A decorative strip with fine vertical relief runs across the front of a painted vanity at three heights, 900 strips a year.

- It's glued to a flat wooden face 1,504 mm wide, made of rails with lengthwise grain between upright posts.
- Plain beads, 7 mm thick, run above and below it with 31 mm between them. The relief should stay behind their faces.
- At both corners it meets a strip with the same relief on the vanity's end, at 90 degrees. The pattern must turn the corner without a gap or a broken rib.
- Paint must reach the bottom of the relief, and a cloth must be able to clean it.
- The shop has a router and ordinary cutters.

The corner sets the pattern. I space the ribs at 10 mm and put the first and last 3 mm beyond the wooden face. The 45-degree mitre then cuts through the middle of a rib, and the end strip brings the other half. That makes 152 ribs.

The strip is mahogany with lengthwise grain, like the rails behind it, so both move together. It's 31 mm high and 6 mm thick: a 3 mm base that holds the strip together, and ribs 3 mm proud. The ribs stay 1 mm behind the beads, which take the knocks.

Each rib is 7 mm wide with 3 mm radii, cut across the strip with a plunging roundover cutter, the kind without a bearing. Its flat tip must be no wider than the 3 mm gap; the bearing on the usual kind wouldn't go in. It's a catalogue cutter, but the shop may have to buy it. The 3 mm gaps are open enough for spray paint and a cloth.

The model, in FreeCAD:

```python
"""Front reeding."""

import math

import FreeCAD as App
import Part
from FreeCAD import Vector

WIDTH = 1504
RAIL_H = 41
REED_PITCH, REED_W, REED_R, REED_BASE = 10, 7, 3, 3
BEAD_H = 5
REED_H, REED_T = RAIL_H - 2 * BEAD_H, REED_BASE + REED_R


def band_ends(length):
    """The room between the mitres: 45 degrees at both ends, longer toward the front."""
    z = -REED_H / 2
    outline = Part.makePolygon([
        Vector(-length / 2, 0, z),
        Vector(length / 2, 0, z),
        Vector(length / 2 + REED_T, -REED_T, z),
        Vector(-length / 2 - REED_T, -REED_T, z),
        Vector(-length / 2, 0, z),
    ])
    return Part.Face(outline).extrude(Vector(0, 0, REED_H))


def reed_centres(length):
    """The first reed stands on the corner, and the mitre halves it."""
    return [k * REED_PITCH - length / 2 - REED_BASE for k in range(round((length + 2 * REED_BASE) / REED_PITCH) + 1)]


def reeded_section(length):
    """The section of the whole band: rounded reeds in front, flat base between them."""
    z = -REED_H / 2
    half = REED_W / 2
    flat = half - REED_R
    bulge = REED_R * math.sqrt(0.5)

    edges = []
    start = end = None
    for x in reed_centres(length):
        left = Vector(x - half, -REED_BASE, z)
        front_left = Vector(x - flat, -REED_T, z)
        front_right = Vector(x + flat, -REED_T, z)
        right = Vector(x + half, -REED_BASE, z)
        if end is None:
            start = left
        else:
            edges.append(Part.LineSegment(end, left).toShape())
        edges += [
            Part.Arc(left, Vector(x - flat - bulge, -REED_BASE - bulge, z), front_left).toShape(),
            Part.LineSegment(front_left, front_right).toShape(),
            Part.Arc(front_right, Vector(x + flat + bulge, -REED_BASE - bulge, z), right).toShape(),
        ]
        end = right

    back_right = Vector(end.x, 0, z)
    back_left = Vector(start.x, 0, z)
    edges += [
        Part.LineSegment(end, back_right).toShape(),
        Part.LineSegment(back_right, back_left).toShape(),
        Part.LineSegment(back_left, start).toShape(),
    ]
    return Part.Face(Part.Wire(edges))


length = WIDTH

reeds = reeded_section(length).extrude(Vector(0, 0, REED_H))
part = reeds.common(band_ends(length)).removeSplitter()

result = part
Part.show(result)
```
